I need the upper, fixed jaw of a hand clamp. The datum is the moving jaw's pivot, with X running back along the handle and Y up.

The root goes between two steel cheeks 7.7 mm apart, which have 6.5 mm holes at (-18.5, 12). The slot in the handle's back ends at X = -3. Behind it, the back lies at Y = 20, falling to 18.7 at X = 7. The moving jaw turns in the same gap, so stay above Y = 0 and at least 9 mm from the datum.

A pad hangs on a 4.85 mm rivet at (-108, 1). Its ears are 8.4 mm apart, and its shoe lies 10.7 mm below the rivet, at 15° to X, rising toward the handle. It should rock 26° with its inner end up and 16° the other way. The pad pushes up with 2 kN. Leave room for a 30 mm lip on the work, 60 mm in from the pad. We need 50,000 a year; expect weld spatter and damp.

The load tries to bend the jaw open round the lip, so this is a C-shaped arm, drop forged in 42CrMo4 and hardened to 44 HRC. It is 7 mm thick. The back is about 22 mm wide and sees 2,000 N × 86 mm, a nominal 300 MPa. Forging sets the 5° draft from the middle plane and the 1 mm edge radii.

The root is brazed and riveted. Lands 0.3 mm high on each side bring it to 7.6 mm, which leaves a 0.05 mm braze gap per cheek. A heel behind the slot rests on the handle's back and resists tipping.

The nose is round, 10.65 mm in radius about the pad's rivet. The 5.5 mm hole is wide enough for the shoe to seat on the nose before the rivet takes load. Flanks at 26° and 16° stop the pad, and 11 mm lands steady its ears.

CAD program (FreeCAD, mm):

```python
"""Fixed jaw."""

import FreeCAD as App
import Part
from FreeCAD import Vector
from math import atan2, copysign, cos, degrees, radians, sin, tan

TILT = 15
FIXED_RIVET = (-18.5, 12)
UPPER_PAD = (-108, 1)
SIDE_PLAY = 0.35
NOSE_PLAY = 0.05
BRAZE_GAP = 0.05
MAIN_RIVET = (6.5, 9.5, 3)
PAD_T = 1.8
PAD_FACE = 12.5
JAW_T = 7
LAND_H, TIP_LAND_D = SIDE_PLAY - BRAZE_GAP, 11  # raised faces for the pads' ears and the handle's cheeks
DRAFT = 5
JAW_EDGE = 1
FIELD_SLOPE = 30
TIP_R = PAD_FACE - PAD_T - NOSE_PLAY
FIXED_TIP_OUT = 11.5
FIXED_TIP_IN = 9.5
FIXED_FLANKS = (26, 16)
TIP_HOLE = 5.5  # the pad floats in a wide hole, so that its shoe bears on the nose
FIXED_ARM = [(-121, 51, 20), (-35.5, 72.5, 22), (-11.5, 31, 18), (6, 25, 4), (7, 18.5, 2)]
FIXED_ROOT = [(-4.2, 21.2, 2), (-4.2, 9, 5), (-14, 1, 6), (-27.7, 1, 4)]
FIXED_WINDOW = [(-33.5, 21, 30), (-46.5, 47.5, 11), (-105, 34.5, 10)]
ROOT_LAND = [(-30.8, 18.5, 2), (-26.3, 3, 3), (-14.5, 3, 5), (-6, 10, 4), (-6, 18.5, 2)]  # brazed to the handle's cheeks
FIXED_HOLES = [(FIXED_RIVET, MAIN_RIVET[0]), (UPPER_PAD, TIP_HOLE)]


def turned(point, angle, origin=(0, 0)):
    """A point or corner, turned by angle and moved to origin."""
    x, y, c, s = *point[:2], cos(radians(angle)), sin(radians(angle))
    return (origin[0] + x * c - y * s, origin[1] + x * s + y * c, *point[2:])


def drafted(corners, height, draft):
    """A solid through corners, each rounded by its radius, with sides that lean inwards by draft."""
    points = [Vector(x, y, 0) for x, y, _ in corners]
    ahead = [(b - a).normalize() for a, b in zip(points, points[1:] + points[:1])]
    turns = [atan2(a.cross(b).z, a.dot(b)) for a, b in zip(ahead[-1:] + ahead[:-1], ahead)]
    trims = [c[2] * tan(abs(turn) / 2) for c, turn in zip(corners, turns)]
    inset = copysign(height * tan(radians(draft)), sum(turns))

    faces = []
    for i, (_, _, radius) in enumerate(corners):
        along = ahead[i - 1]
        left = Vector(-along.y, along.x, 0)
        start = points[i - 1] + along * trims[i - 1]
        end = points[i] - along * trims[i]
        slant = Part.LineSegment(end, end + left * inset + Vector(0, 0, height)).toShape()
        centre = end + left * copysign(radius, turns[i])
        axis = Vector(0, 0, copysign(1, turns[i]))
        faces.append(slant.extrude(start - end))
        faces.append(slant.revolve(centre, axis, degrees(abs(turns[i]))))

    sides = list(faces)
    for z in (0, height):
        rim = [e for f in sides for e in f.Edges if all(abs(v.Z - z) < 1e-6 for v in e.Vertexes)]
        faces.append(Part.Face(Part.Wire(Part.sortEdges(rim)[0])))
    return Part.makeSolid(Part.makeShell(faces))


def forging(corners, tip):
    """Upper half of an arm with draft from its middle plane, rounded edges, and a land round the pad's rivet."""
    arm = drafted(corners, JAW_T / 2, DRAFT)
    top_edges = [e for e in arm.Edges if all(v.Z > JAW_T / 2 - 1e-6 for v in e.Vertexes)]
    arm = arm.makeFillet(JAW_EDGE, top_edges)
    land = Part.makeCone(
        TIP_LAND_D / 2,
        TIP_LAND_D / 2 - LAND_H * tan(radians(FIELD_SLOPE)),
        LAND_H,
        Vector(*tip, JAW_T / 2),
    )
    return arm.fuse(land)


def jaw_tip(rivet, inward, out, flanks, up):
    """A round nose, with two flanks that stop the pad."""
    inner, outer = flanks
    corners = [(inward, inward * tan(radians(inner)) - TIP_R / cos(radians(inner)), 2),
               turned((0, -TIP_R / cos(radians(inner + outer) / 2), TIP_R), (inner - outer) / 2),
               (-out, out * tan(radians(outer)) - TIP_R / cos(radians(outer)), 2)]
    return [turned((x, up * y, r), TILT, rivet) for x, y, r in corners]


FIXED_OUTLINE = jaw_tip(UPPER_PAD, FIXED_TIP_IN, FIXED_TIP_OUT, FIXED_FLANKS, 1) + FIXED_ARM + FIXED_ROOT + FIXED_WINDOW


def fixed_jaw_half():
    land = drafted(ROOT_LAND, LAND_H, FIELD_SLOPE).translated(Vector(0, 0, JAW_T / 2))
    return forging(FIXED_OUTLINE, UPPER_PAD).fuse(land)


def drill(body, holes):
    for at, diameter in holes:
        body = body.cut(Part.makeCylinder(diameter / 2, 2 * JAW_T, Vector(*at, -JAW_T)))
    return body


half = drill(fixed_jaw_half(), FIXED_HOLES)
result = half.fuse(half.mirror(Vector(0, 0, 0), Vector(0, 0, 1)))
Part.show(result)
```
